This shaft carries a servo motor's rotor and the pinion that drives a robot gearbox, at 3,000 rpm; 3,000 are needed a year. Stations in mm run from the motor's mounting face, positive toward the gearbox: pinion stem, 12 × 22, pressed in from 63 and locked by a 4 mm cross pin at 46; oil seal for a 24 mm shaft, 18.5 to 25.5; front bearing, bore 25, -8 to 9, taking thrust both ways; rotor core with end rings, bore 28, -22 to -100.5; brake hub, bore 22, -101.3 to -117.3; floating rear bearing, bore 17, -139.8 to -151.8; sensor rotor, bore 12.7, -156.15 to -177.15, then an M10 × 0.75 nut; core, hub and sensor share one key line, with 4, 6 and 3 mm keys. At 73 the gear pushes with 2,200 N across and 750 N along the shaft, reversing, with 15 N·m.

Bearings, core, hub and sensor slide on from one end or the other, so the seats step down both ways from a 32 mm collar. The front bearing seats against its front side and the rotor's first ring against its back. 42CrMo4 is turned from both ends, hardened where the seal runs, and ground on the seats.

The gear load bends the shaft most in the 18 mm neck between seal and pinion: 2,200 N × 42 mm gives 160 MPa nominal. The neck is solid, because the pinion's bore ends where it begins, and it runs out in radii of 1.5 and 5 mm.

Ahead of it a 22 mm shank leaves 5 mm of wall round the 12 mm bore. The bore's mouth is opened to clear the root radius of the stem, and a relief at its floor lets the grinding wheel run out. Circlip grooves hold both bearings. The three keyseats lie on one side, which ties the sensor's zero to the magnets.

CAD program (FreeCAD, mm):

```python
"""Shaft."""

import FreeCAD as App
import Part
from FreeCAD import Vector
from math import radians, sqrt, tan

LEAD_IN = 0.5
NIP = 0.15  # how far a clamped ring stands out of its seat
DRILL_POINT = 140
FLANGE_T = 11
PILOT_L = 26
SEAL_SHAFT = 24
FRONT_BORE = 25
FRONT_W = 17
FRONT_AT = -8
BODY_L = 120
BODY_BACK = -FLANGE_T - BODY_L
REAR_RECESS_DEPTH = 8
REAR_BORE = 17
REAR_W = 12
REAR_FLOAT = 0.8  # between the outer ring and the brake body
DRUM_END = 30
RESOLVER_FLANGE = 5
RESOLVER_SEAT_L = RESOLVER_FLANGE - NIP
STACK_FRONT = -26
MAGNET_ROWS = 3
ROTOR_SHEET = 0.5
ROW_SHEETS = 47
ROTOR_BORE = 28
ROW_L = ROTOR_SHEET * ROW_SHEETS
CORE_L = ROW_L * MAGNET_ROWS
CORE_KEY = (4, 4, 70)
CORE_KEY_SUNK = 2.5
RING_T = 4
PINION_AT = 63
STEM_D = 12
STEM_ROOT_R = 1
PIN_D, PIN_L, PIN_AT, PIN_SUNK_IN = 4, 12, 46, 0.5  # locks the stem near its end, where it hardly bends
BRAKE_AT = BODY_BACK - REAR_RECESS_DEPTH
REAR_AT = BRAKE_AT - REAR_FLOAT - REAR_W
HUB_AT = -117.3
HUB_L = 16
HUB_BORE = 22
HUB_KEY = (6, 6, 14)
HUB_KEY_SUNK = 3.5
RESOLVER_AT = BODY_BACK - DRUM_END + RESOLVER_SEAT_L
RESOLVER_BORE = 12.7
RESOLVER_ROTOR_L = 21
RESOLVER_KEY, RESOLVER_KEY_SUNK = (3, 3, 10), 1.8  # DIN 6885 A
RESOLVER_KEY_AT = RESOLVER_AT - RESOLVER_ROTOR_L / 2
NECK_D, FLARE_R = 18, 5
SHANK_AT, SHANK_D, SHANK_CHAMFER = 38, 22, 1
SHANK_ROOT_R = 1.5
STEM_BORE_L, STEM_RELIEF_D, STEM_RELIEF_W, STEM_DRILL = 23, 12.4, 1.5, 11
COLLAR_D, BRAKE_NECK_D, TAIL_SHOULDER_D = 32, 21.5, 16
BEARING_GRIP, CORE_GRIP, HUB_GRIP, TAIL_PLAY = 0.01, 0.04, 0.03, 0.02
FRONT_CLIP, REAR_CLIP = (23.9, 1.2), (16.2, 1)  # DIN 471: groove diameter and thickness
CENTRE_DEPTH = 3  # 60 degree centre for the grinder
TAIL_THREAD = 10
TAIL_RELIEF_D = 8.8
TAIL_RELIEF_W = 2
TAIL_END = -183.5
NUT_AT = RESOLVER_AT - RESOLVER_ROTOR_L


def lean(depth, angle):
    return depth * tan(radians(angle))


def polyline(points):
    """Edges through (x, z) points."""
    return Part.makePolygon([Vector(x, 0, z) for x, z in points]).Edges


def hollow_arc(start, end, radius):
    """An arc between two (x, z) points that bulges to the right of the way from start to end."""
    start, end = Vector(start[0], 0, start[1]), Vector(end[0], 0, end[1])
    chord = end - start
    sagitta = radius - sqrt(radius**2 - (chord.Length / 2) ** 2)
    middle = (start + end) * 0.5 + Vector(chord.z, 0, -chord.x) * (sagitta / chord.Length)
    return Part.Arc(start, middle, end).toShape()


def key_outline(size):
    """A round-ended key's seat, lying along Z and facing X; size is width, height and length."""
    r = size[0] / 2
    h = size[2] / 2 - r
    return Part.Face(Part.Wire([
        Part.Arc(Vector(0, r, h), Vector(0, 0, h + r), Vector(0, -r, h)).toShape(),
        Part.LineSegment(Vector(0, -r, h), Vector(0, -r, -h)).toShape(),
        Part.Arc(Vector(0, -r, -h), Vector(0, 0, -h - r), Vector(0, r, -h)).toShape(),
        Part.LineSegment(Vector(0, r, -h), Vector(0, r, h)).toShape(),
    ]))


def shaft_profile():
    """(radius, station) of the shank, and of all behind the neck; the neck with its two blends runs between them."""
    c, shank, track = LEAD_IN, SHANK_D / 2, SEAL_SHAFT / 2
    front, rear = (FRONT_BORE + BEARING_GRIP) / 2, (REAR_BORE + BEARING_GRIP) / 2
    core, hub, tail = (ROTOR_BORE + CORE_GRIP) / 2, (HUB_BORE + HUB_GRIP) / 2, (RESOLVER_BORE - TAIL_PLAY) / 2
    front_clip, rear_clip = FRONT_AT + FRONT_W, REAR_AT
    flare_at = PILOT_L + 1
    ring_at, relief_at = STACK_FRONT + RING_T, NUT_AT + TAIL_RELIEF_W - c
    nose = [(shank - SHANK_CHAMFER, PINION_AT), (shank, PINION_AT - SHANK_CHAMFER), (shank, SHANK_AT + c), (shank - c, SHANK_AT)]
    rest = [
        (track - c, flare_at), (track, flare_at - 1.5), (track, front_clip + 4.5), (front, front_clip + 3),
        (front, front_clip + FRONT_CLIP[1] + 0.1), (FRONT_CLIP[0] / 2, front_clip + FRONT_CLIP[1] + 0.1), (FRONT_CLIP[0] / 2, front_clip), (front, front_clip),
        (front, FRONT_AT), (COLLAR_D / 2 - c, FRONT_AT), (COLLAR_D / 2, FRONT_AT - c), (COLLAR_D / 2, ring_at), (core, ring_at),
        (core, HUB_AT + HUB_L + 1), (core - c, HUB_AT + HUB_L), (hub, HUB_AT + HUB_L), (hub, HUB_AT), (BRAKE_NECK_D / 2, HUB_AT - 1), (BRAKE_NECK_D / 2, REAR_AT + REAR_W), (rear, REAR_AT + REAR_W),
        (rear, rear_clip), (REAR_CLIP[0] / 2, rear_clip), (REAR_CLIP[0] / 2, rear_clip - REAR_CLIP[1] - 0.1), (rear, rear_clip - REAR_CLIP[1] - 0.1),
        (rear, RESOLVER_AT + 1.5), (TAIL_SHOULDER_D / 2, RESOLVER_AT), (tail, RESOLVER_AT), (tail, relief_at + c), (tail - c, relief_at),
        (TAIL_RELIEF_D / 2, relief_at), (TAIL_RELIEF_D / 2, relief_at - TAIL_RELIEF_W), (TAIL_THREAD / 2, relief_at - TAIL_RELIEF_W), (TAIL_THREAD / 2, TAIL_END + c), (TAIL_THREAD / 2 - c, TAIL_END)]
    return nose, rest


def neck_ends():
    """Where the neck leaves the shank's root and the flare."""
    nose, rest = shaft_profile()
    neck, (flare, flare_at) = NECK_D / 2, rest[0]
    return (neck, SHANK_AT - SHANK_ROOT_R), (neck, flare_at + sqrt(FLARE_R**2 - (FLARE_R - flare + neck) ** 2))


def stem_bore_profile():
    """From the mouth, which clears the root of the pinion's stem, to the drill's point; a relief lets the grinding wheel out."""
    bore, relief, core, floor = STEM_D / 2, STEM_RELIEF_D / 2, STEM_DRILL / 2, PINION_AT - STEM_BORE_L
    return [(bore + STEM_ROOT_R, PINION_AT), (bore, PINION_AT - lean(STEM_ROOT_R, 60)), (bore, floor + STEM_RELIEF_W), (relief, floor + STEM_RELIEF_W), (relief, floor),
            (core, floor), (core, floor - LEAD_IN), (0, floor - LEAD_IN - lean(core, 90 - DRILL_POINT / 2))]


def keyseats():
    """Key, station and floor radius of the seats for core, brake hub and resolver. All lie on +X, which ties the resolver's zero to the magnets."""
    return [(CORE_KEY, STACK_FRONT - CORE_L / 2, ROTOR_BORE / 2 - CORE_KEY_SUNK), (HUB_KEY, HUB_AT + HUB_L / 2, HUB_BORE / 2 - HUB_KEY_SUNK),
            (RESOLVER_KEY, RESOLVER_KEY_AT, RESOLVER_BORE / 2 - RESOLVER_KEY_SUNK)]


def pin_hole():
    """Through one wall of the shank and into the stem, from +X, about z = 0."""
    floor, r = SHANK_D / 2 - PIN_SUNK_IN - PIN_L - 1, PIN_D / 2
    points = [(SHANK_D, 0), (SHANK_D, r), (floor, r), (floor - lean(r, 31), 0), (SHANK_D, 0)]
    face = Part.Face(Part.makePolygon([Vector(x, y, 0) for x, y in points]))
    return face.revolve(Vector(0, 0, 0), Vector(1, 0, 0), 360)


(nose, rest), neck = shaft_profile(), neck_ends()
bore, centre = stem_bore_profile(), lean(CENTRE_DEPTH, 30)
profile = Part.Wire(
    polyline(bore[::-1] + nose)
    + [hollow_arc(nose[-1], neck[0], SHANK_ROOT_R)]
    + polyline(neck)
    + [hollow_arc(neck[1], rest[0], FLARE_R)]
    + polyline(rest + [(centre, TAIL_END), (0, TAIL_END + CENTRE_DEPTH), bore[-1]])
)
shaft = Part.Face(profile).revolve(Vector(0, 0, 0), Vector(0, 0, 1), 360)
for size, station, floor in keyseats():
    seat = key_outline(size).extrude(Vector(COLLAR_D, 0, 0))
    shaft = shaft.cut(seat.translated(Vector(floor, 0, station)))
shaft = shaft.cut(pin_hole().translated(Vector(0, 0, PIN_AT)))

result = shaft.removeSplitter()
Part.show(result)
```
